This housing joins a welding robot's upper arm to its forearm. In mm from the third axis, x runs along the forearm, y across, z up. The third reducer (pilot 113, flange 133, sixteen M5 on 123) seats at y −25, output towards −y; its motor plate (Ø124, spigot 96, four M5 on 113) seats at y 40. The fourth axis runs along x at z 210: a hollow reducer (body 113, spigot 92, eight M4 on 104) seats at x 226 and is screwed from behind, and the forearm turns from x 274. A 45 mm torch lead passes along that axis, and 3.5 mm leads need a 10 mm ring round the reducer. A belt motor hangs at y −81 on two M5 at y −34, z 162 and 258. A 10 kg feeder sits on top, four M6 on 72 × 60. A diamond pin on its screw circle clocks each reducer: 6 mm towards +x on the third axis, 4 mm towards +y on the fourth. The third motor's cables leave at x 120, z 64 through a Ø60 cover at y 68, three M4 on 48. Lugs on the housing stop both axes just past their ranges, −60 to 170° and ±155°: on the upper arm's buffers (radius 77.5 to 92.5, y −67 to −57) and on the forearm's lug (radius 79 to 88, from x 267). The axes peak at 610 and 96 N m; keep it light, to IP54, for 400 a year.

Two crossed drives, a belt and the wiring share one closed box, so it is a casting. A356 keeps the weight down on the joints behind it. Two sand cores form the room for head, side box and neck, and the separate grease room of the third axis. Walls are mostly 7 mm.

- The reducer on the fourth axis sits against an 8 mm wall, spot-faced to 7 mm under its screws. Round its Ø113 body the bore is Ø133, which leaves the 10 mm ring, and a slot in the wall lets the leads in.
- A Ø128 opening at the rear reaches the reducer's screws and passes the torch lead. Its cover's six M4 threads are 10 mm deep. Two of them would break through into the box, whose wall is only 5 and 6.5 mm thick there, and let water in past the screws, so two bosses inside thicken it to 12 mm and keep IP54.
- The belt motor goes in through the side, which is milled at y −121 for a cover with eight M4 screws.
- The third reducer's pilot is bored 0.03 mm over size, to centre the gears.
- Two pads on top give the feeder's M6 threads 12 mm of depth.

All six sides are milled where parts fit; the rest is powder coated.

CAD program (build123d, mm):

```python
"""Elbow housing."""

import math
from bisect import bisect
from collections import namedtuple
from functools import cache
from itertools import accumulate
from build123d import *

OFFSET = 210
DRAFT, STOCK, LEAD = 1.3, 3, 0.5  # casting draft, machining stock, lead-in chamfer
PLAY = 0.1
FIT = 0.03
CLEAR = {3: 3.4, 4: 4.5, 5: 5.5, 6: 6.6, 8: 9, 10: 11, 12: 13.5}
PLUG = 10
PLUG_SPOT = 16
DOWEL, RV_DOWEL, SLIP = (4, 12), (6, 16), 0.02  # for the diamond pins that clock the reducers: diameters, lengths that set the holes' depth unless it is given, and the play of the reamed holes
ZERO_D = 3
ZERO_DEPTH = 4
WRIST_BUNDLE = 12
CLIP_SCREW = 8
EARTH_SPOT = 16
EARTH_PAD = 13
Cycloid = namedtuple("Cycloid", "carrier body flange circle screw bolt_r bolt crank_teeth dowel_r")
RV25 = Cycloid(94, 113, 133, 123, 5, 37, 8, 40, 25)  # J3
RV_FACE = 5
RV_SEAT = 32
RV_LENGTH = 45
RV_MOTOR = 109
RV_SCREWS = 16
J3_OUTPUT = -57
NECK = [(0, 0, 85), (62, 153, -52), (150, 175, 30), (241, 161, 24)]  # circles that its outline runs round
NECK_Y, NECK_EDGE, NECK_WALL, J3_RING = (-46, 56), 13, 7, 80
NECK_ROOM = [(82, -19, 4), (80, 16, 40), (62, 52, 40), (36, 78, 3), (98, 89, 50), (126, 122), (132, 160), (216, 160), (216, 114, 8)]
HEAD_ROWS = [(66, 133, 288, 77, 2.6), (93, 127, 294, 80, 2.8), (120, 125, 295, 80, 2.9), (160, 125, 295, 80, 2.9), (200, 125, 295, 80, 2.9), (238, 128, 293, 79, 2.7), (259, 133, 287, 76, 2.3), (276, 138, 282, 72, 2)]  # x, z0, z1, half width, fullness
HEAD_BACK, HEAD_FRONT, HEAD_OPENING, HEAD_WALL, NECK_BLEND, SIDE_BLEND = 84, 273, 128, 7, 20, 16
SIDE_BOX = [(83, 283, 36), (251, 283, 38), (251, 163, 40), (211, 126, 40), (83, 126, 46)]
SIDE_SEAM = -121
COVER_SCREWS = [(245, 241, 0), (245, 182, 0), (216, 140, -43), (161, 132, -90), (89, 194, 180), (89, 242, 180), (135, 277, 95), (195, 277, 90)]  # x, z, outward
FEEDER_PADS, FEEDER_PAD, FEEDER_TOP, FEEDER_HOLES = (138, 210), (24, 92), 303, 60
STOP_LUG, MARK = (77, 93, 24, 66, -66), (250, 14, 123)
PORT_AT = (120, 64)
PORT_D = 60
PORT_TOP = 68
PORT_BORE = 36
PORT_CIRCLE = 48
ADAPTER_D = 124
ADAPTER_T = 12
ADAPTER_CIRCLE = 113
J3_ROOM = 96
J3_WALL = 16
J3_CHAMBER = 140
REAR_D = 148
REAR_CIRCLE = 138
PANEL_Y = -60
PANEL_SCREWS = [(146.5, 147), (173.5, 147)]
LEDGE_TOP = 151
RIB, RIB_Y, RIB_CLIP_X, RIB_EARTHS, RIB_EARTH_Y = (125, 194, 36), (3, 14), 184, [(134, 44), (151, 44)], 1  # under the head's roof, z from the J4 line
J4_BODY = 113
J4_BODY_X = (226, 280)
J4_SPIGOT = 92
J4_BODY_CIRCLE = 104
J4_OUTPUT_CIRCLE = 82
J4_WALL, J4_ROOM, J4_LANE, J4_SLOT, J4_SEAL = 219, 133, 61.5, (10, 21), (139, 3)  # the cables' ring round the unit: its bore and middle; width and half angle of their slot
DUCT_SUNK = 2.5
J4_FLANGE_CIRCLE = 122
J4_MOTOR_X = 197.5
J4_POSTS = (34, 48)
J4_POST_D = 14
MOTOR_PLATE = (98, 60, 5)
UP, DOWN = (Align.CENTER, Align.CENTER, Align.MIN), (Align.CENTER, Align.CENTER, Align.MAX)


def sin(degrees):
    return math.sin(math.radians(degrees))


def cos(degrees):
    return math.cos(math.radians(degrees))


SLOPE = sin(DRAFT) / cos(DRAFT)


def polar(r, count, start=0):
    return [(r * cos(start + 360 * k / count), r * sin(start + 360 * k / count)) for k in range(count)]


def level(z, way=1):
    return Plane((0, 0, z), (1, 0, 0), (0, 0, way))


def side(y, way=-1, x=0, z=0):
    """Square to y, looking that way along it; x stays x."""
    return Plane((x, y, z), (1, 0, 0), (0, way, 0))


def ahead(x, way=1, y=0, z=0):
    """Square to x, looking that way along it; up stays up."""
    return Plane((x, y, z), (0, way, 0), (way, 0, 0))


def bore(d, depth, lead=0):
    """A round hole down from the face, with its lead-in."""
    Cylinder(d / 2, depth, align=DOWN, mode=Mode.SUBTRACT)
    if lead:
        Cone(d / 2, d / 2 + lead, lead, align=DOWN, mode=Mode.SUBTRACT)


def holes(face, points, d, depth):
    with Locations(face), Locations(*points):
        bore(d, depth)


def boss(face, d, height, points=((0, 0),), mode=Mode.ADD):
    with Locations(face), Locations(*points):
        Cylinder(d / 2, height, align=UP, mode=mode)


def polygon(corners, face=Plane.XZ, inset=0):
    """An outline through (a, b) or (a, b, radius), moved in by inset."""
    points = [Vector(*c[:2]) for c in corners]
    turn = math.copysign(1, sum(p.cross(q).Z for p, q in zip(points, points[1:] + points[:1])))
    moved, radii = [], []
    for k, p in enumerate(points):
        a, b = (p - points[k - 1]).normalized(), (points[(k + 1) % len(points)] - p).normalized()
        moved.append(p + Vector(-a.Y - b.Y, a.X + b.X) * (turn * inset / (1 + a.dot(b))))
        radii.append(corners[k][2] - inset * math.copysign(1, turn * a.cross(b).Z) if len(corners[k]) > 2 else 0)
    with BuildSketch(face) as sketch:
        Polygon(*[(p.X, p.Y) for p in moved][::int(turn)], align=None)
        for p, r in zip(moved, radii):
            if r > 0:
                fillet(sketch.vertices().sort_by_distance(p)[0], r)
    return sketch.sketch


def tangents(circles):
    """Where a band that runs clockwise round the circles (x, z, r) leaves each, as the angle of its outward normal; r < 0 is a hollow."""
    return [math.atan2(b[1] - a[1], b[0] - a[0]) + math.acos((a[2] - b[2]) / math.dist(a[:2], b[:2])) for a, b in zip(circles, circles[1:] + circles[:1])]


def band(circles, face=Plane.XZ, inset=0):
    """The outline of arcs and tangents round these circles."""
    angles = tangents(circles)

    def point(k, angle):
        x, z, r = circles[k % len(circles)]
        return x + (r - inset) * math.cos(angle), z + (r - inset) * math.sin(angle)

    with BuildSketch(face) as sketch:
        with BuildLine():
            for k, (start, end) in enumerate(zip(angles[-1:] + angles, angles)):
                sweep = -((start - end) % math.tau) if circles[k][2] > 0 else (end - start) % math.tau
                ThreePointArc(point(k, end), point(k, start + sweep / 2), point(k, start))
                Line(point(k + 1, end), point(k, end))
        make_face()
    return sketch.sketch


def rectangle(face, a, b, r=0, at=((0, 0),), turn=0):
    with BuildSketch(face) as sketch:
        with Locations(*at):
            RectangleRounded(a, b, r, turn) if r else Rectangle(a, b, turn)
    return sketch.sketch


def oval(x, z0, z1, half, power):
    """A section across x, between an ellipse and a square, with draft to both sides of y = 0."""
    turns, edges = [k * math.pi / 400 for k in range(401)], []
    rise = [abs(math.sin(t)) ** (2 / power) if 0 < k < 400 else 0 for k, t in enumerate(turns)]
    for way in (1, -1):
        fine = [Vector(x, way * half * r, (z0 + z1) / 2 + ((z1 - z0) / 2 - SLOPE * half * r) * math.copysign(abs(math.cos(t)) ** (2 / power), math.cos(t))) for t, r in zip(turns, rise)]
        run = [0, *accumulate((b - a).length for a, b in zip(fine, fine[1:]))]
        spots = [(bisect(run, s := run[-1] * k / 12) - 1, s) for k in range(1, 12)]
        points = [fine[0], *(fine[i] + (fine[i + 1] - fine[i]) * ((s - run[i]) / (run[i + 1] - run[i])) for i, s in spots), fine[-1]]
        ways = [Vector(0, out * way, -SLOPE).normalized() * (run[-1] / 12) for out in (1, -1)]
        edges.append(Edge.make_spline(points, ways, parameters=list(range(13)), scale=False))
    return Face(Wire(edges))


def sector(face, r0, r1, a0, a1):
    with BuildSketch(face) as sketch:
        Circle(r1)
        Circle(r0, mode=Mode.SUBTRACT)
        Polygon((0, 0), (2 * r1 * cos(a0), 2 * r1 * sin(a0)), (2 * r1 * cos(a1), 2 * r1 * sin(a1)), align=None, mode=Mode.INTERSECT)
    return sketch.sketch


def case_screws(rv):
    return polar(rv.circle / 2, RV_SCREWS, 180 / RV_SCREWS)


def case_dowel(rv):
    return polar(rv.circle / 2, 1)


def dowel_holes(face, points, size, sunk=None):
    """Reamed for a pin that is sunk so deep, or by half."""
    holes(face, points, size[0] + SLIP, (sunk or size[1] / 2) + 1)


def zero_holes(*faces):
    for face in faces:
        holes(face.offset(2), [(0, 0)], ZERO_D, ZERO_DEPTH + 2)


def case_seat(face, rv):
    """Room, pilot, threads and dowel hole for a cycloidal case, in the face that looks at its output."""
    with Locations(face):
        bore(rv.flange + 1, RV_SEAT - RV_FACE)
    seat = face.offset(RV_FACE - RV_SEAT)
    with Locations(seat):
        bore(rv.body + FIT, RV_LENGTH - RV_SEAT + 2, LEAD)
    holes(seat, case_screws(rv), rv.screw, 15)
    dowel_holes(seat, case_dowel(rv), RV_DOWEL)


def plug_seat(face, spot, depth):
    boss(face.offset(-spot), PLUG_SPOT, spot + STOCK, mode=Mode.SUBTRACT)
    holes(face, [(0, 0)], PLUG, depth)


def clip_screw(bundle):
    """How far a P-clip's screw stands from the middle of its bundle."""
    return bundle / 2 + CLIP_SCREW


J3_MOTOR = J3_OUTPUT + RV_MOTOR
STUD_DEPTH = 7.7
J3_FACE, ADAPTER_SEAT = side(J3_OUTPUT + RV_FACE), side(J3_MOTOR - ADAPTER_T, 1)
J3_PLUG = Plane((0, 10, -NECK[0][2]), z_dir=(0, 0, -1))
J4_SEAT, J4_POST_X = J4_BODY_X[0], J4_MOTOR_X + MOTOR_PLATE[2]
J4_BODY_SCREWS, J4_SCREWS = polar(J4_BODY_CIRCLE / 2, 8, 22.5), [(-J4_POSTS[0], way * J4_POSTS[1]) for way in (-1, 1)]
J4_DOWELS = [polar(circle / 2, 1, angle) for circle, angle in ((J4_BODY_CIRCLE, 0), (J4_OUTPUT_CIRCLE, 15), (J4_FLANGE_CIRCLE, -72))]  # only the first, for the reducer's body, is drilled here
J4_DOWEL_SUNK = 4  # in the elbow's wall
RIB_CLIP = Plane((RIB_CLIP_X, RIB_Y[0], OFFSET + J4_LANE), (0, 0, -1), (0, -1, 0))
ELBOW_EARTHS = [Plane((x, RIB_EARTH_Y, OFFSET + z), (cos(a), 0, sin(a)), (0, -1, 0)) for (x, z), a in zip(RIB_EARTHS, (180, 30))]
ELBOW_ZEROS = [ahead(-NECK[0][2], -1, -25), Plane((HEAD_ROWS[6][0], 0, HEAD_ROWS[6][2]))]


@cache
def elbow_outside():
    with BuildPart() as neck:
        extrude(band(NECK), -NECK_Y[0], taper=DRAFT)
        extrude(band(NECK), NECK_Y[1], dir=(0, 1, 0), taper=DRAFT)
        fillet(neck.faces().sort_by(Axis.Y)[0].edges() + neck.faces().sort_by(Axis.Y)[-1].edges(), NECK_EDGE)
    with BuildPart() as elbow:
        loft([oval(*row) for row in HEAD_ROWS])
        add(neck.part)
        fillet(elbow.edges(Select.NEW), NECK_BLEND)
        extrude(polygon(SIDE_BOX, side(-5), (SIDE_SEAM + 5) * SLOPE), -SIDE_SEAM - 5 + STOCK, taper=DRAFT)
        fillet(elbow.edges(Select.NEW), SIDE_BLEND)
        back = HEAD_BACK - STOCK - 1
        extrude(polygon([(0, -110), (back + 110 * SLOPE, -110), (back, 0), (back + 110 * SLOPE, 110), (0, 110)], level(OFFSET - 92)), 200, mode=Mode.SUBTRACT)
        with Locations(side(NECK_Y[0] + 10)):
            Cone(J3_RING + 1, J3_RING, NECK_Y[0] + 10 - J3_FACE.origin.Y + STOCK, align=UP)
        extrude(sector(side(NECK_Y[0] + 10), *STOP_LUG[:4]), NECK_Y[0] + 10 - STOP_LUG[4], taper=DRAFT)  # hard stop of J3
        with Locations(side(NECK_Y[1] - 10, 1, *PORT_AT)):
            Cone(PORT_D / 2 + 1, PORT_D / 2, PORT_TOP + STOCK - NECK_Y[1] + 10, align=UP)
        for x in FEEDER_PADS:
            extrude(rectangle(level(FEEDER_TOP + STOCK - 1, -1), *FEEDER_PAD, FEEDER_PAD[0] / 2 - 1, [(x, 0)]), 26)
        extrude(rectangle(level(MARK[2]), HEAD_FRONT - MARK[0] - 1, MARK[1], 2, [((HEAD_FRONT + MARK[0]) / 2, 0)]), 18)  # hard stop of J4
    return elbow.part


@cache
def elbow_rooms():
    """Cored: head, side box and neck as one room, and the J3 grease room."""
    inner = [(x, z0 + HEAD_WALL, z1 - HEAD_WALL, half - HEAD_WALL, n) for x, z0, z1, half, n in HEAD_ROWS[1:6]]
    with BuildPart() as box:
        extrude(polygon(SIDE_BOX, side(NECK_Y[0] + NECK_WALL + 1), HEAD_WALL - 1), NECK_Y[0] + NECK_WALL - SIDE_SEAM + STOCK + 2)
        boss(side(SIDE_SEAM + 15), 13, 20, [s[:2] for s in COVER_SCREWS], Mode.SUBTRACT)
        boss(ahead(J4_WALL - 1, z=OFFSET), J4_ROOM + 11, SIDE_BOX[1][0] - J4_WALL, mode=Mode.SUBTRACT)
    with BuildPart() as room:
        loft([oval(*row) for row in inner])
        extrude(rectangle(ahead(HEAD_BACK + 12, z=OFFSET), 200, 200), J4_WALL - HEAD_BACK - 13, mode=Mode.INTERSECT)
        add(box.part)
        extrude(polygon(NECK_ROOM, side(NECK_Y[1] - NECK_WALL)), NECK_Y[1] - NECK_Y[0] - 2 * NECK_WALL)
        boss(side(0, 1, *PORT_AT), PORT_BORE, PORT_TOP + STOCK + 1)
        back, front = HEAD_BACK - STOCK - 1, HEAD_FRONT + STOCK + 1
        revolve(polygon([(back, 0), (back, HEAD_OPENING / 2 - STOCK), (HEAD_BACK + 16, HEAD_OPENING / 2 - STOCK), (HEAD_BACK + 16, J4_SPIGOT / 2 - STOCK), (J4_SEAT + STOCK, J4_SPIGOT / 2 - STOCK),
                         (J4_SEAT + STOCK, J4_ROOM / 2 - STOCK), (front, J4_ROOM / 2 - STOCK), (front, 0)], side(0, z=OFFSET)), Axis((0, 0, OFFSET), (1, 0, 0)))
        boss(ahead(J4_POST_X - STOCK, z=OFFSET), J4_POST_D, J4_WALL - J4_POST_X + STOCK, J4_SCREWS, Mode.SUBTRACT)
        boss(ahead(HEAD_BACK, z=OFFSET), 13, 12, [(-y, z) for y, z in polar(REAR_CIRCLE / 2, 6, 15)[::5]], Mode.SUBTRACT)  # close the two rear cover threads that lie over the side box
        extrude(rectangle(side(RIB_Y[1], z=OFFSET), RIB[1] - RIB[0], 50, 6, [((RIB[0] + RIB[1]) / 2, RIB[2] + 25)]), RIB_Y[1] - RIB_Y[0], mode=Mode.SUBTRACT)
        boss(side(RIB_Y[0], z=OFFSET), EARTH_PAD, RIB_Y[0] - RIB_EARTH_Y + 2, RIB_EARTHS, Mode.SUBTRACT)
        extrude(rectangle(side(PANEL_Y), PANEL_SCREWS[1][0] - PANEL_SCREWS[0][0] + 14, 30, 5, [((PANEL_SCREWS[0][0] + PANEL_SCREWS[1][0]) / 2, LEDGE_TOP - 15)]), -14, mode=Mode.SUBTRACT)
    with BuildPart() as j3:
        top = NECK_Y[1] - J3_OUTPUT + 1
        revolve(polygon([(0, 1), (RV25.body / 2 - STOCK, 1), (RV25.body / 2 - STOCK, RV_LENGTH + 6), (J3_CHAMBER / 2, RV_LENGTH + 6, 5),
                         (J3_CHAMBER / 2, RV_MOTOR - ADAPTER_T - J3_WALL, 5), (J3_ROOM / 2 - STOCK, RV_MOTOR - ADAPTER_T - J3_WALL), (J3_ROOM / 2 - STOCK, RV_MOTOR - ADAPTER_T + STOCK), (ADAPTER_D / 2 - STOCK, RV_MOTOR - ADAPTER_T + STOCK), (ADAPTER_D / 2 - STOCK, top), (0, top)], Plane((0, J3_OUTPUT, 0))), Axis.Y)
    return room.part, j3.part


front, rear, seam = ahead(HEAD_FRONT, z=OFFSET), ahead(HEAD_BACK, -1, z=OFFSET), side(SIDE_SEAM)
with BuildPart() as elbow:
    add(elbow_outside())
    add(elbow_rooms(), mode=Mode.SUBTRACT)
    split(bisect_by=front, keep=Keep.BOTTOM)
    split(bisect_by=seam, keep=Keep.BOTTOM)
    split(bisect_by=level(FEEDER_TOP), keep=Keep.BOTTOM)
    boss(J3_FACE, 2 * STOP_LUG[0] - 1, STOCK, mode=Mode.SUBTRACT)
    case_seat(J3_FACE, RV25)
    with Locations(side(NECK_Y[1], 1)):
        bore(ADAPTER_D, NECK_Y[1] - ADAPTER_SEAT.origin.Y, LEAD)
    with Locations(ADAPTER_SEAT):
        bore(J3_ROOM + FIT, J3_WALL + 1, LEAD)
    holes(ADAPTER_SEAT, polar(ADAPTER_CIRCLE / 2, 4), 5, 13)
    port = side(PORT_TOP, 1, *PORT_AT)
    boss(port, PORT_D + 4, STOCK, mode=Mode.SUBTRACT)
    holes(port, polar(PORT_CIRCLE / 2, 3, 45), 4, 11)
    with Locations(front):
        bore(*J4_SEAL)
        bore(J4_ROOM, HEAD_FRONT - J4_SEAT)
    seat, wall, posts = (ahead(x, way, z=OFFSET) for x, way in ((J4_SEAT, 1), (J4_WALL, 1), (J4_POST_X, -1)))
    with Locations(seat):
        bore(J4_SPIGOT + PLAY, J4_SEAT - J4_WALL + 2, LEAD)
    with BuildSketch(seat):  # groove that seats a plastic duct, in which the leads run round the reducer
        Circle(J4_ROOM / 2)
        Circle(J4_BODY / 2, mode=Mode.SUBTRACT)
    extrude(amount=-DUCT_SUNK, mode=Mode.SUBTRACT)
    with BuildSketch(seat):
        SlotArc(Edge.make_circle(J4_LANE, start_angle=90 - J4_SLOT[1], end_angle=90 + J4_SLOT[1]), J4_SLOT[0])
    extrude(amount=J4_WALL - J4_SEAT - 2, mode=Mode.SUBTRACT)
    holes(seat, J4_BODY_SCREWS, CLEAR[4], 10)
    holes(wall, J4_BODY_SCREWS, 10, 2)  # spot faces
    dowel_holes(seat, J4_DOWELS[0], DOWEL, J4_DOWEL_SUNK)
    boss(posts, J4_POST_D + 1, STOCK, [(-y, z) for y, z in J4_SCREWS], Mode.SUBTRACT)
    holes(posts, [(-y, z) for y, z in J4_SCREWS], 5, 15)
    holes(RIB_CLIP, [(clip_screw(WRIST_BUNDLE), 0)], 5, STUD_DEPTH)
    for face in ELBOW_EARTHS:
        boss(face, EARTH_SPOT, STOCK, mode=Mode.SUBTRACT)
        holes(face, [(0, 0)], 5, STUD_DEPTH)
    holes(side(PANEL_Y), PANEL_SCREWS, 4, 10)
    zero_holes(*ELBOW_ZEROS)
    boss(rear, REAR_D + 2, 2 * STOCK, mode=Mode.SUBTRACT)
    with Locations(rear):
        bore(HEAD_OPENING, 13, LEAD)
    holes(rear, polar(REAR_CIRCLE / 2, 6, 15), 4, 10)
    holes(seam, [s[:2] for s in COVER_SCREWS], 4, 12)
    holes(level(FEEDER_TOP), [(x, way * FEEDER_HOLES / 2) for x in FEEDER_PADS for way in (-1, 1)], 6, 12)
    plug_seat(J3_PLUG, 2, NECK[0][2] - J3_CHAMBER / 2 + 1)

result = elbow.part
```
